- Keeps rotor vibration, up to 550 Hz, from the gyro on a small quadcopter's flight board. The board weighs about 3 g and hangs on four of these.
- Below: a post with a 4 mm seat (datum) and a 2.8 mm pin rising 5.6 mm from it.
- Board: 1 mm thick, 3.8 mm hole, underside 3.0 mm above the seat. Its corner round the hole is a lobe 5.9 mm across.
- Above: a flat 4 mm face, screwed down until it meets the pin's top.
- Pushed into the board by hand, before the board goes on its posts.
- Must take up all play without depending on screw torque.
- 80,000 a year.

Silicone stays soft in heat and cold, and pressing it in a shut mould suits a part this small. The shape is a spool. Its waist matches the board, 3.8 mm across and 1 mm tall, which leaves 0.5 mm of rubber round the pin, to keep the board off the post. Ends 4.8 mm across overlap the hole by 0.5 mm all round: enough to hold the board, yet small enough to squeeze through. Their outer corners are rounded by 0.5 mm to start them in the hole.

Free height is 6.05 mm against the pin's 5.6 mm. The screw therefore squeezes the rubber by 0.45 mm, about 7 percent, and then stops on the pin. Every mount gets the same preload however hard the screw is driven. The lower end gives way by 0.45 x 3.3 / (3.3 + 1.75) = 0.3 mm of that, so it is 3.3 mm tall when free and the upper one 1.75 mm, and the board settles 3.0 mm above the seat. A lower end of 3.0 mm would leave it about 0.27 mm too low. The mould parts just under the waist, and the soft part is stripped out.

The mount alone misses its main need. In soft silicone of 30 Shore A, with a modulus near 1.1 MPa, its two ends have a section of 11.9 mm² and a stiffness of about 1.1 x 11.9 x (1/3.3 + 1/1.75) = 11.4 N/mm. Four of them under 3 g resonate near 620 Hz and soften only what is faster than about 880 Hz, so rotor vibration up to 550 Hz reaches the gyro undiminished or stronger. A softer grade would only move the resonance down among the rotors' speeds. The flight board's designer is therefore asked to take this vibration out of the gyro's signal, with notch filters in the board's program that follow each rotor's speed up to 550 Hz, as is usual on such craft. The mount must not go into production without them.

The model, in build123d:

```python
"""Grommet. A soft spool: its waist holds the board, and the screw squeezes it as far as the post's pin allows."""

from build123d import *

DECK_Z = 10.8                 # the post's seat: a height in the craft, like PIN_TOP and BOARD_LOW; the model's own zero is this seat
PIN_D = 2.8
PIN_TOP = 16.4
BOARD_THICK = 1
BOARD_LOW = 13.8
BOARD_HOLE = 3.8
GROMMET_D, GROMMET_SQUEEZE = 4.8, 0.45          # drawn free, so much taller than the pin
GROMMET_SINK = 0.3            # the lower end's share of that squeeze: the board settles by so much, to BOARD_LOW

bore, waist, outer, high = PIN_D / 2, BOARD_HOLE / 2, GROMMET_D / 2, PIN_TOP - DECK_Z + GROMMET_SQUEEZE
under = BOARD_LOW - DECK_Z + GROMMET_SINK
with BuildPart() as grommet:
    with BuildSketch(Plane.XZ) as section:
        Polygon((bore, 0), (outer, 0), (outer, under), (waist, under), (waist, under + BOARD_THICK), (outer, under + BOARD_THICK),
                (outer, high), (bore, high), align=None)
        fillet(section.vertices().filter_by(lambda v: v.X > waist and not 0.1 < v.Y < high - 0.1), 0.5)
    revolve(axis=Axis.Z)

result = grommet.part
```
